The collecting basket on a submersible's bow has walls of 3 mm mesh panels. This upright covers and stiffens their vertical edges from outside; in front, neighbouring panels leave a 1 mm gap. It is welded to the basket's floor below and to the underside of its rim, 432 mm above. The manipulator may set 1,340 N down on the rim right over one upright. It works in sea water, and six are needed a year.

It has to be flat to lie on the mesh, and stiff enough not to buckle under the rim. I use 50 x 6 flat bar in 6061-T6, which welds to the rest of the basket. Over a joint it laps each panel by more than 24 mm, so there is room for weld even if a panel sits a little off.

With pinned ends the bar buckles at π² x 69,000 x 900 / 432² = 3.3 kN, more than twice the 1,340 N, and its welded ends raise that. Solid bar holds no air and needs no drain. It is sawn square to 432 mm, with no holes.

The model, in FreeCAD:

```python
"""Basket bar."""

import FreeCAD as App
import Part
from FreeCAD import Vector

KEEL_Z = 430
BASKET_TOP = 880
BASKET_H = BASKET_TOP - KEEL_Z - 18

width = 50
height = 6
length = BASKET_H

result = Part.makeBox(width, height, length, Vector(-width / 2, -height / 2, 0))
Part.show(result)
```
